We need the chamber of a rotary evaporator's bump trap: it catches liquid thrown up from the flask. Heights are on the axis, from the chamber's lowest outside level.

- Above, it meets a borosilicate glass 3.3 tube end at 64.5 mm, 32 mm outside and 26.4 mm inside.
- Below, a vapour tube of the same glass enters from underneath. Its conical collar fills an opening in the floor: 25 mm across at height 0, narrowing upwards by 10° a side. The collar's faces will follow yours.
- That tube is 16 mm across and rises to 33 mm.

Leave at least 100 mL free round the tube. Stay within 75 mm across and 75 g. Inside is full vacuum. A 5 N flask pulls sideways, 83 mm below height 0. A hand can push the vapour tube's lower end sideways with 100 N, 33 mm below height 0. Baths reach 180 °C, solvents are common ones, and users must see the catch. 2,000 a year.

Vacuum calls for a round shape, and both neighbours are borosilicate glass 3.3. The same glass can be fused to them and shows the catch.

I make it a slightly flattened sphere, 68 mm across and 62 mm high. Inside, 64 × 56 mm gives 120 mL, or about 113 mL once the tube and neck opening are taken off.

The wall is 2 mm at the equator, where vacuum causes only about 0.8 MPa of compression. It grows to 3 mm at the poles, where the neighbours join. At 3 mm all round the chamber would weigh about 80 g, over the limit; this one is about 64 g.

The neck takes the upper tube's exact section, so the seal joins equal walls. R3 blends inside and out lead into it. The flask's pull gives 5 × 147.5 / 1,727 = 0.4 MPa at its end. The hand's push governs: 100 × 97.5 / 1,727 = 5.6 MPa, under the 7 MPa usually allowed for this glass in tension. It also bends the floor round the collar, probably harder than the neck, and this sum doesn't cover that. Before the series, load fused and annealed samples there until they break, behind a shield, to find the margin over 100 N.

At 2,000 a year it is blown from tube on a glass lathe, without a mould. A taper reamer opens the floor, so the collar centres itself.

CAD program (FreeCAD, mm):

```python
"""Bulb."""

import math

import FreeCAD as App
import Part
from FreeCAD import Vector

BULB_D = 68
BULB_H = 62
EQUATOR_WALL = 2
POLE_WALL = 3
NECK_L = 2.5  # above the bulb
NECK_D = 32
NECK_WALL = 2.8  # that of the upper tube
NECK_BLEND_R = 3
SEAL_D = 25  # at the bulb's lowest level
SEAL_DRAFT = 10
NECK_BORE = NECK_D - 2 * NECK_WALL
BULB_L = BULB_H + NECK_L
EQUATOR_Z = BULB_H / 2
OUTSIDE = (BULB_D / 2, BULB_H / 2)
INSIDE = (BULB_D / 2 - EQUATOR_WALL, BULB_H / 2 - POLE_WALL)


def seal_angle(a, b):
    """The ellipse's parameter where it meets the seal's drafted opening."""
    slope = math.tan(math.radians(SEAL_DRAFT))
    reach = SEAL_D / 2 - EQUATOR_Z * slope
    return math.atan2(b * slope, a) - math.acos(reach / math.hypot(a, b * slope))


def normal(a, b, t):
    """The ellipse's outward normal at a parameter."""
    return Vector(b * math.cos(t), 0, a * math.sin(t)).normalize()


def blend_angle(a, b, neck_r):
    """The ellipse's parameter where the neck's blend touches it."""
    low, high = 0, math.pi / 2
    for _ in range(60):
        t = (low + high) / 2
        if a * math.cos(t) + NECK_BLEND_R * normal(a, b, t).x > neck_r + NECK_BLEND_R:
            low = t
        else:
            high = t
    return (low + high) / 2


def side(a, b, neck_r):
    """One side of the wall's section, from the seal up to the neck's end."""
    center = Vector(0, 0, EQUATOR_Z)
    ellipse = Part.Ellipse(center + Vector(a, 0, 0), center + Vector(0, 0, b), center)
    start = seal_angle(a, b)
    end = blend_angle(a, b, neck_r)

    touch = ellipse.value(end)
    out = normal(a, b, end)
    blend_center = touch + out * NECK_BLEND_R
    middle = blend_center - (out + Vector(1, 0, 0)).normalize() * NECK_BLEND_R
    neck_start = Vector(neck_r, 0, blend_center.z)
    neck_end = Vector(neck_r, 0, BULB_L)

    edges = [
        Part.ArcOfEllipse(ellipse, start, 0).toShape(),
        Part.ArcOfEllipse(ellipse, 0, end).toShape(),
        Part.Arc(touch, middle, neck_start).toShape(),
        Part.LineSegment(neck_start, neck_end).toShape(),
    ]
    return edges, ellipse.value(start), neck_end


# Flattened sphere and neck
outer, outer_seal, outer_end = side(*OUTSIDE, NECK_D / 2)
inner, inner_seal, inner_end = side(*INSIDE, NECK_BORE / 2)
rim = Part.LineSegment(outer_end, inner_end).toShape()
# Opening for the ring seal
seal = Part.LineSegment(inner_seal, outer_seal).toShape()

wall = Part.Face(Part.Wire(outer + [rim] + inner[::-1] + [seal]))
bulb = wall.revolve(Vector(0, 0, 0), Vector(0, 0, 1), 360)

result = bulb
Part.show(result)
```
